When slack chain leaves the sheave of our lever hoist, a link can stick and be carried round. Design the piece that lifts it out.

It sits on an 11.9 mm pin between two side plates whose inner faces are 30 mm apart. Take the pin's axis as the datum. The sheave's axis is 47 mm above it. The sheave is 52 mm across, with a central groove 6.8 mm wide and 24 mm across at its root. The plate on the brake side is 4.76 mm thick and has a 6 mm hole 12 mm above the pin, free for your use; nothing may stand out beyond that plate.

The piece must not swing into the sheave. It only meets unloaded chain, which weighs under 2 kg with its end stop. Dust and some grease are normal. We need 20,000 a year.

The piece has to reach deep into a narrow groove and stay at one angle. A blade 5.6 mm thick enters the 6.8 mm groove with 0.6 mm on each side. Its end is hollowed to a 12.8 mm radius about the sheave's axis, which leaves 0.8 mm over the groove's root.

The hub is 29.4 mm wide, so the plates keep the blade central. It ends 20 mm above the pin, 1 mm short of the sheave's rim. A 5.9 mm peg enters the plate's hole and stops the piece from turning. It ends 0.76 mm below the plate's outer face.

Every wall runs parallel to the pin, so the whole shape, bore and peg included, can be pressed from steel powder and sintered without machining. The light load allows that, and 20,000 a year pays for the tool. Blackening is enough with the grease about.

CAD program (FreeCAD, mm):

```python
"""Stripper."""

import math
import FreeCAD as App
import Part
from FreeCAD import Vector

SLIP = 0.1
LOOSE = 0.3
WIRE = 5.6
PLATE_T, PLATE_IN = 4.76, 15
PLATE_OUT = PLATE_IN + PLATE_T
PIN_D = 12
PIN_Y = 47
STRIPPER_D, STRIPPER_BLADE, STRIPPER_GAP, PEG_D, PEG_Y = 19, 15, 0.8, 6, 12
GROOVE_D = 24


def belt(r1, r2, distance, z):
    """The outline of a belt round a circle at the origin and one further up the y axis."""
    s = (r1 - r2) / distance
    c = math.sqrt(1 - s**2)
    p1 = Vector(r1 * c, r1 * s, z)
    p2 = Vector(r2 * c, distance + r2 * s, z)
    p3 = Vector(-r2 * c, distance + r2 * s, z)
    p4 = Vector(-r1 * c, r1 * s, z)
    return Part.Wire([
        Part.LineSegment(p1, p2).toShape(),
        Part.Arc(p2, Vector(0, distance + r2, z), p3).toShape(),
        Part.LineSegment(p3, p4).toShape(),
        Part.Arc(p4, Vector(0, -r1, z), p1).toShape(),
    ])


blade = Part.makeBox(
    STRIPPER_BLADE, PIN_Y - 10.5, WIRE, Vector(-STRIPPER_BLADE / 2, 0, -WIRE / 2)
).cut(Part.makeCylinder(GROOVE_D / 2 + STRIPPER_GAP, 2 * WIRE, Vector(0, PIN_Y, -WIRE)))

half = PLATE_IN - LOOSE
outline = belt(STRIPPER_D / 2, STRIPPER_BLADE / 2 + 0.5, PEG_Y, -half)
body = Part.Face(outline).extrude(Vector(0, 0, 2 * half))
peg = Part.makeCylinder((PEG_D - SLIP) / 2, PLATE_OUT - 0.76, Vector(0, PEG_Y, 0))
bore = Part.makeCylinder(PIN_D / 2, 2 * PLATE_OUT, Vector(0, 0, -PLATE_OUT))

result = body.multiFuse([blade, peg]).cut(bore).removeSplitter()
Part.show(result)
```
